Each end of a robot's spring unit needs an eye that holds a roller bearing, 80 mm outside and 40 mm wide. Design one that fits both ends.

Zero is the bearing's centre. The unit ends in an M36 × 2 stud with a 54 mm shoulder, and that shoulder has to sit 85 mm from the bearing's centre, square to its axis. The stud reaches 41 mm beyond the shoulder. Along the bearing's axis, the frame's face is 31 mm away on one side, with a 62 mm collar reaching in to the bearing; on the other side a 94 mm cap turns at 29 mm. The pull pulses up to 35 kN, and the joint must not unscrew. Wet surroundings. We need 600 a year.

Ductile iron, sand cast, suits a chunky shape with one bore and one thread, and at 600 a year a single pattern serves both ends.

The eye is 56 mm thick, so it clears the cap by 1 mm and the frame by 3. The head is 112 mm wide, which leaves 16 mm of iron each side of the bearing; 35 kN over about 1,800 mm² is 20 MPa.

The bearing seat is bored 0.04 mm under size to grip the outer ring, and ends at a 73 mm shoulder that the collar passes through. The foot is faced at 85 mm, about 68 mm wide, so the stud's 54 mm shoulder bears fully and the joint can be tightened hard. Thread-locking compound on the stud then keeps it from unscrewing. The thread runs through into the bearing bore; the stud stops 4 mm short of the bearing. Facing and boring are done in soft jaws, and the thread is tapped in a jig. The cap side is faced at 28 mm in the same clamping as the bore, because a sand-cast face can stray by the whole 1 mm left to the cap.

CAD program (build123d, mm):

```python
"""Balancer eye."""

import math
from functools import cache
from typing import NamedTuple
from build123d import *

UP = (0, 0, 1)
NEAR = (0, -1, 0)
FAR = (0, 1, 0)
FRONT = (1, 0, 0)
SIDES = (-1, 1)  # along z: toward the frame, toward the cap
DRAFT = 2
LEAD_IN = 1  # chamfer at the mouth of a bore
HOUSING = -0.04  # P7 bores grip the bearings' outer rings
PITCH = {3: 0.5, 4: 0.7, 5: 0.8, 6: 1, 8: 1.25, 10: 1.5, 12: 1.75, 16: 2, 20: 2.5, 24: 3}
TAP_DRILL = {3: 2.5, 4: 3.3, 5: 4.2, 6: 5, 8: 6.8, 10: 8.5, 12: 10.2, 16: 14, 20: 17.5}


def facing(at, out):
    """The place at a point whose z axis points along out."""
    return Location(Plane(origin=at, x_dir=UP if out[0] and out[1] else FAR if out[0] else FRONT, z_dir=out))


def spot(place, *point):
    """Where a point of a placed piece lies."""
    return tuple(round(v, 4) for v in (place * Pos(*point)).position)


class Bore(NamedTuple):
    """A stepped bore from a machined face: steps of (diameter, depth from the face), widest first."""
    at: tuple
    out: tuple
    steps: tuple
    lead: float = LEAD_IN
    ramp: float = 0  # length of a lead-in that is flatter than 45 degrees
    taper: float = 0

    def walls(self):
        """Each step's (radius, z) corners: the mouth, the end of its lead-in, and the foot."""
        run, tops = self.ramp or self.lead / (1 - self.taper / 2), [0, *[depth for _, depth in self.steps]]
        return [[(d / 2 + self.lead, -top), *[((d - self.taper * z) / 2, -z) for z in (top + run, depth)]] for top, (d, depth) in zip(tops, self.steps)]


class Holes(NamedTuple):
    """Like holes from their mouths inward. seat: a spot face or counterbore (diameter, height) that stands on the mouth."""
    spots: tuple
    out: tuple
    d: float
    depth: float
    tapped: bool = False
    through: bool = False
    seat: tuple = ()
    pitch: float = 0
    reamed: bool = False
    point: float = 140

    @property
    def lead(self):
        return self.pitch or PITCH[self.d]

    @property
    def drill(self):
        return self.d if not self.tapped else self.d - self.pitch if self.pitch else TAP_DRILL[self.d]

    @property
    def drilled(self):
        return self.depth + (3 * self.lead if self.tapped and not self.through else 0)

    def places(self, lift=0):
        return [facing(at, self.out) * Pos(0, 0, lift) for at in self.spots]

    def mouths(self, lift=0):
        """Their own mouths, or those of their seats in a face that lies lift higher."""
        return Mouths(tuple(spot(place, 0, 0, 0) for place in self.places(lift)), self.out, self.seat[0] if lift else self.d)


class Mouths(NamedTuple):
    """The edges of like holes or counterbores that are countersunk to break them."""
    spots: tuple
    out: tuple
    d: float


def revolved(points):
    """A section of (radius, z) corners turned about z; a third number rounds its corner."""
    with BuildPart() as part:
        with BuildSketch(Plane.XZ) as section:
            Polygon(*[p[:2] for p in points], align=None)
            for r, z, corner in (p for p in points if len(p) > 2):
                fillet(section.vertices().sort_by_distance((r, z, 0))[0], corner)
        revolve(axis=Axis.Z)
    return part.part


def bore(*bores):
    """Cuts bores, each step with its lead-in, from the piece being built."""
    for seat in bores:
        line = [corner for wall in seat.walls() for corner in wall]
        add(facing(seat.at, seat.out) * revolved([(0, 1), (line[0][0], 1), *line, (0, line[-1][1])][::-1]), mode=Mode.SUBTRACT)


def drill(*patterns):
    """Cuts holes from the piece being built; blind ones end in the drill's point."""
    for holes in patterns:
        r, core = holes.d / 2, holes.drill / 2
        line = [(0, holes.seat[1]), (holes.seat[0] / 2, holes.seat[1]), (holes.seat[0] / 2, 0), (r, 0)] if holes.seat else [(0, 2), (r, 2)]
        line += [(r, -holes.depth)] + ([(core, -holes.depth), (core, -holes.drilled)] if holes.drilled > holes.depth else [])
        tool = revolved([*line, (0, -holes.drilled - (0 if holes.through else core * math.tan(math.radians(90 - holes.point / 2))))][::-1])
        add([place * tool for place in holes.places()], mode=Mode.SUBTRACT)


def rounded(corners, flowing=False):
    """A flat face inside corners (u, v, radius); the sections of a loft take flowing curves in place of arcs."""
    if sum(a[0] * b[1] - a[1] * b[0] for a, b in zip(corners, [*corners[1:], corners[0]])) < 0:
        corners = corners[::-1]
    points, arcs = [Vector(u, v) for u, v, _ in corners], []
    for k, (p, (_, _, r)) in enumerate(zip(points, corners)):
        a, b = (points[k - 1] - p).normalized(), (points[(k + 1) % len(points)] - p).normalized()
        half = math.radians(a.get_angle(b)) / 2
        run = r / math.tan(half)
        middle = (p + a * 0.42 * run, p + b * 0.42 * run) if flowing else (p + (a + b).normalized() * (r / math.sin(half) - r),)
        arcs.append((p + a * run, *middle, p + b * run))
    curve = Edge.make_bezier if flowing else Edge.make_three_point_arc
    return Face(Wire([edge for arc, after in zip(arcs, [*arcs[1:], arcs[0]]) for edge in (curve(*arc), Edge.make_line(arc[-1], after[0]))]))


def pad(face, z0, z1, edge=0, draft=DRAFT):
    """A plan outline drawn out from z0 to z1 with draft, its far edge rounded."""
    with BuildPart() as part:
        extrude(face, abs(z1 - z0), dir=UP, taper=draft)
        if edge:
            fillet(part.faces().sort_by(Axis.Z)[-1].edges(), edge)
        if z1 < z0:
            mirror(about=Plane.XY, mode=Mode.REPLACE)
    return Pos(0, 0, z0) * part.part


EYE_OD = 80
EYE_WIDTH = 40
TIE_EYE_HALF = 28
TIE_EYE_BORE = Bore((0, -TIE_EYE_HALF, 0), NEAR, ((EYE_OD + HOUSING, TIE_EYE_HALF + EYE_WIDTH / 2), (73, 2 * TIE_EYE_HALF + 1)))
LUG_R = 56
LUG_FOOT = 85
EYE_STUD = ((36, 36, 2), (32, 5), (54, 8))
LUG_OUTLINE = [(-33, -LUG_FOOT - 4, 6), (33, -LUG_FOOT - 4, 6), (LUG_R, -22, 50), (LUG_R, LUG_R, 55), (-LUG_R, LUG_R, 55), (-LUG_R, -22, 50)]
LUG_BORE = Bore((0, 0, TIE_EYE_HALF), UP, TIE_EYE_BORE.steps)
EYE_THREAD = Holes(((0, -LUG_FOOT, 0),), NEAR, EYE_STUD[0][0], LUG_FOOT - 34, tapped=True, through=True, pitch=EYE_STUD[0][2])


@cache
def balancer_eye_body():
    with BuildPart() as body:
        add([pad(rounded(LUG_OUTLINE), 0, s * TIE_EYE_HALF, 3) for s in SIDES])
    return body.part


with BuildPart() as eye:
    add(balancer_eye_body())
    split(bisect_by=Plane(origin=EYE_THREAD.spots[0], z_dir=FAR))
    bore(LUG_BORE)
    drill(EYE_THREAD)

result = eye.part
```
